A gripper finger is a flat plate and would touch a paper cup only along a thin edge. Design the contact piece that spreads its grip.

Datum: the finger's face is z = 0, with the cup's rim toward −z; x = 0 runs through the cup's axis, which stands at y = −2. The cup is 66.8 mm across at z = 0 and widens by 0.196 mm for each millimetre toward the rim.

The finger has a recess 1 mm deep and 26.2 mm wide, whose back wall is at y = 38.6. Two countersunk M3 screws come through it at x = ±9, y = 35.3, and reach 7 mm beyond its floor.

Normal grip is 15 N; the drive can reach 133 N by mistake. Coffee and water run over it, and people wipe it. Make it for 6,000 a year.

To spread 15 N without creasing the card, the pad follows the cup's cone. It runs 28 mm toward the rim and is hollowed from 36.2 mm radius at that end to 33.3 mm in the recess. A ball cutter mills that cone from a small block of 6061-T6, which is then tumbled and anodised for wiping.

The pad is 26 mm wide, with 0.1 mm of play a side in the recess. Its back wall there takes the push, so the screws aren't sheared. They still hold it against tipping: at 133 N that is 133 × 15 / 3.2 / 2 = 310 N on each, easy for M3. Their threads are 8.5 mm deep, longer than the screws reach.

Behind the middle of the hollow at least 4.5 mm of metal remains, up to where the rim end is rounded. That 2 mm rounding runs round the back and sides; tumbling dulls the hollow's own edge, so it doesn't cut into the cup.

The model, in CadQuery:

```python
"""Finger pad. The finger's face is z = 0."""

from math import radians, tan
import cadquery as cq

THREADS = {2: (0.4, 2.4, 3.8, 1.5), 3: (0.5, 3.4, 5.5, 2.5), 4: (0.7, 4.5, 7, 3), 5: (0.8, 5.5, 8.5, 4), 6: (1, 6.6, 10, 5), 8: (1.25, 8.5, 13, 6), 10: (1, 11, 16, 8), 16: (1.5, 17, 24, 14)}
JAW_OPEN = 2  # each jaw, on the cup
JAW = (119, 7, 16)  # underside, thick, wide
PAD = (26, 28, 38.5)  # hollowed to the cup's cone: wide, long from the finger toward the rim, its back from the jaw's gripping face
PAD_CORNER = 3
PAD_EDGE = 2
PAD_RECESS = (1, 0.1)  # locates it in the finger: deep, play a side
PAD_SCREW_AT = (9, 35.3)  # from the pad's middle, from the gripping face
PAD_THREAD = (3, 8.5)
CUP = (57, 79, 112)  # bottom, top, high
CUP_AT = (97, 176)  # its axis from the tool's, its bottom from the tool face
FINGER_Z = JAW[0] + JAW[1]


def turned(points):
    """A round piece from its half section, as (radius, z)."""
    return cq.Workplane("XZ").polyline(points).close().revolve(360, (0, 0, 0), (0, 1, 0))


def lean(length, degrees):
    return length * tan(radians(degrees))


def tap_drill(d, depth):
    """Diameter and full depth of the drilled hole under a blind thread."""
    return d - THREADS[d][0], depth + 2 * THREADS[d][0]


def tapped(d, depth):
    """A blind thread with its drilled hole, from z = 0 downward."""
    core, deep = tap_drill(d, depth)
    return turned([(0, 0), (0, -deep - lean(core / 2, 20)), (core / 2, -deep), (core / 2, -depth), (d / 2, -depth), (d / 2, 0)])


PAD_SCREWS = [(side * PAD_SCREW_AT[0], PAD_SCREW_AT[1]) for side in (-1, 1)]


def cup_radius(z):
    """At a height above the fingers' seat on the jaws."""
    return (CUP[0] + (CUP[1] - CUP[0]) * (CUP_AT[1] - FINGER_Z - z) / CUP[2]) / 2


def pad_outline(deep=15):
    """Before it is hollowed for the cup."""
    return (
        cq.Sketch()
        .push([(0, PAD[2] - deep / 2)])
        .rect(PAD[0], deep)
        .reset()
        .vertices()
        .fillet(PAD_CORNER)
    )


low, high = -PAD[1], PAD_RECESS[0]
cup = turned([(0, low), (cup_radius(low), low), (cup_radius(high), high), (0, high)])
pad = (
    cq.Workplane("XY", origin=(0, 0, low))
    .placeSketch(pad_outline())
    .extrude(high - low)
    .faces("<Z")
    .edges()
    .fillet(PAD_EDGE)
    .cut(cup.translate((0, -JAW_OPEN, 0)))
)
for x, y in PAD_SCREWS:
    pad = pad.cut(tapped(*PAD_THREAD).translate((x, y, high)))

result = pad
```
